An indoor delivery robot of 60 kg, loaded, has a castor bridge at each end. Three pillars hold each bridge over the chassis, and also guide the sliding bumper.

- Datum: the chassis's top face. The bridge's underside lies 63 mm above it.
- Chassis (10 mm) and bridge (6 mm) each have a 6.6 mm hole on the pillar's axis.
- Below the bridge sit a plastic disc of 8 mm, the bumper's 3 mm steel plate and another 8 mm disc. The discs have 14.2 mm bores and are 32 mm across. The lower one must be carried 43.5 mm up, which leaves the stack 0.5 mm of play.
- When the bumper bottoms, its plate strikes the pillar 53 mm up with 160 N, the most the tyres can push.
- It must be possible to keep the pillar from turning while it is fastened.
- Dry indoor air. 360 a year.

The pillar is a spacer, a shelf for the lower disc and a bumper stop in one, so I turn it from a single bar of free-cutting steel and zinc plate it.

The foot is 20 mm across up to 43.5 mm. That shoulder carries the lower disc. Above it a 14 mm neck runs in the 14.2 mm bores and takes the blow.

Taken as a post held only at its foot, 160 N x 53 mm = 8.5 N m. Around the 6 mm thread in the 20 mm foot that is about 11 MPa. At the shoulder the lever is only 9.5 mm, and the neck sees 6 MPa. To keep the foot from tipping, its screw needs about 0.9 kN of preload, which an M6 gives easily.

Both ends are tapped M6, 15 mm deep with 3 mm of run-out. That leaves 27 mm of solid bar between them, and a 4 mm cross hole at mid-height takes a bar that holds the pillar while its screws are tightened.

The model, in FreeCAD:

```python
"""Pillar. Carries a castor bridge; its neck guides the bumper, and takes the blow when that bottoms."""

import FreeCAD as App
import Part
from FreeCAD import Vector

CHASSIS_Z = 23
CHASSIS_T = 10
CHASSIS_TOP = CHASSIS_Z + CHASSIS_T
ROD_THREAD = 15
ROD_RUNOUT = 3
CASTER_H = 96
TOMMY = (4, 175)
PILLAR_D = 20
PILLAR_NECK = 14
GLIDE_T = 8
GLIDE_PLAY = 0.5
ARC_T = 3
ARC_Z = CASTER_H - GLIDE_T - GLIDE_PLAY - ARC_T


def turned(profile):
    """A piece of revolution about z from its half section in (radius, z)."""
    points = [Vector(x, 0, z) for x, z in profile]
    face = Part.Face(Part.makePolygon(points + points[:1]))
    return face.revolve(Vector(0, 0, 0), Vector(0, 0, 1), 360)


def tap_ends(piece, low, high):
    """An M6 thread in each end of the bar."""
    for z, way in ((high, -1), (low, 1)):
        base, direction = Vector(0, 0, z), Vector(0, 0, way)
        piece = piece.cut(Part.makeCylinder(6 / 2, ROD_THREAD, base, direction))
        piece = piece.cut(Part.makeCylinder(5 / 2, ROD_THREAD + ROD_RUNOUT, base, direction))
    return piece


r, neck, shoulder, top = PILLAR_D / 2, PILLAR_NECK / 2, ARC_Z - GLIDE_T - CHASSIS_TOP, CASTER_H - CHASSIS_TOP
pillar = turned([(0, 0), (r - 0.5, 0), (r, 0.5), (r, shoulder), (neck, shoulder), (neck, top - 0.5), (neck - 0.5, top), (0, top)])
pillar = tap_ends(pillar, 0, top)
pillar = pillar.cut(Part.makeCylinder(TOMMY[0] / 2, 2 * PILLAR_D, Vector(-PILLAR_D, 0, top / 2), Vector(1, 0, 0)))

result = pillar
Part.show(result)
```
